- Carries the control units of a machine cabinet, wired on the bench and then put in as one panel.
- It must pass through the cabinet's front opening, 526 mm wide and 366 mm high.
- From the plate's centre: four M5 standoffs on the cabinet's back at ±235 mm across and ±160 mm up; two 460 mm top-hat rails at 80 mm up and 90 mm down, each with M4 screws at 0 and ±200 mm.
- The standoffs are 12 mm long, so there is no room for a spanner behind it once fitted.
- Units and rails weigh 5.5 kg. The plate should give them a bare metal earth.
- Dry, up to 55 °C. 40 a year.

The opening sets the outline: 510 x 356 mm leaves 8 mm at each side and 5 mm above and below as the wired panel goes in.

Galvanised sheet needs no paint, so rails and standoffs touch bare zinc and the plate is earthed through its screws. It is laser cut and flat; with 5.5 kg hung on four standoffs, 2 mm is enough without folded edges.

The rails' screws cannot be held from behind, so six 5.4 mm holes take pressed M4 clinch nuts. A rail can then be changed with the plate in place. Four 5.5 mm holes meet the M5 standoffs with half a millimetre to spare. The corners are rounded to 5 mm, which keeps them from cutting wires on the way in.

The model, in CadQuery:

```python
"""Mounting plate."""

import cadquery as cq

CLEAR = {3: 3.4, 4: 4.5, 5: 5.5, 6: 6.6, 8: 9, 10: 11}
CLINCH = {4: (5.4, 7.9), 5: (6.4, 8.7)}  # shank, body
PANEL = (510, 356)
PANEL_T = 2
PANEL_SCREWS = [(y, z) for y in (-235, 235) for z in (-160, 160)]
DIN_Z = (80, -90)
DIN_SCREWS = (-200, 0, 200)


def make_mounting_plate():
    plate = (
        cq.Workplane("XY")
        .rect(*PANEL)
        .extrude(PANEL_T)
        .edges("|Z")
        .fillet(5)
    )
    screws = (
        cq.Workplane("XY")
        .pushPoints(PANEL_SCREWS)
        .circle(CLEAR[5] / 2)
        .extrude(PANEL_T)
    )
    din_screws = (
        cq.Workplane("XY")
        .pushPoints([(y, z) for y in DIN_SCREWS for z in DIN_Z])
        .circle(CLINCH[4][0] / 2)
        .extrude(PANEL_T)
    )
    return plate.cut(screws).cut(din_screws)


result = make_mounting_plate()
```
